A hose package up to 50 mm thick slides through a robot's forearm and must not touch the motor leads, up to 7 mm thick, that run round the same way inside a 75 mm sleeve. The separator turns with the forearm at up to 440 deg/s. Measured back from the floor of its front seat, which is 60.1 mm in bore and 20 mm deep and opens into a 57 mm way, the sleeve lies from 301 to 417 mm and a fixed lip seal for a 60 mm shaft touches at about 452 mm. A collar glued round the separator, from 380 to 396 mm, centres it in the sleeve and has a 25 mm gap through which the leads pass. Dust and spray come in from the rear; plan for 500 a year.

This is a thin tube with a seal running on one end. Drawn 6061 tube, sawn to 456.5 mm, already has the right section: 60 mm outside for the seal and seat, 57 mm inside to continue the way ahead without a step. The package gets 7 mm of room, and 7.5 mm is left between tube and sleeve for the 7 mm leads.

Glue holds the tube in its seat, where it has 0.1 mm of play. Over the 16.5 mm of full diameter in there, that play would let the tube lean by more than 2 mm at the seal and pinch the leads, so the collar must be in the sleeve before the glue sets.

Bare aluminium would wear under the lip, so the tube is hard anodised, 25 µm thick. The rubbing speed is low: 7.7 rad/s × 30 mm = 0.23 m/s.

Both ends taper to 58.2 mm over 3 mm. At the rear this lets the seal's lip climb on, and at the front it leads the tube into its seat. Having both ends alike means that the collar can be glued on near either one, 61 mm from it; that end is then the rear, and the other goes into the seat. The bore's edges are broken by 0.3 mm for the hoses.

CAD program (CadQuery, mm):

```python
"""Guide tube. z = 0 is its rear end and z points forward; its front end, at 456.5, stands 0.5 short of the floor of the seat."""

import cadquery as cq

HOLLOW = 57
GUIDE_D, GUIDE_REAR, GUIDE_SEAT = 60, 63, (500, 520)

GUIDE_LENGTH, GUIDE_EDGE = GUIDE_SEAT[1] - 0.5 - GUIDE_REAR, 0.3
GUIDE_RAMP = (0.9, 3)  # rise and length of the cone on which a seal's lip climbs its track

bore, outside = HOLLOW / 2, GUIDE_D / 2
rise, length = GUIDE_RAMP

profile = [
    (bore, GUIDE_EDGE),
    (bore + GUIDE_EDGE, 0),
    (outside - rise, 0),
    (outside, length),
    (outside, GUIDE_LENGTH - length),
    (outside - rise, GUIDE_LENGTH),
    (bore + GUIDE_EDGE, GUIDE_LENGTH),
    (bore, GUIDE_LENGTH - GUIDE_EDGE),
]

result = cq.Workplane("XZ").polyline(profile).close().revolve(360, (0, 0), (0, 1))
```
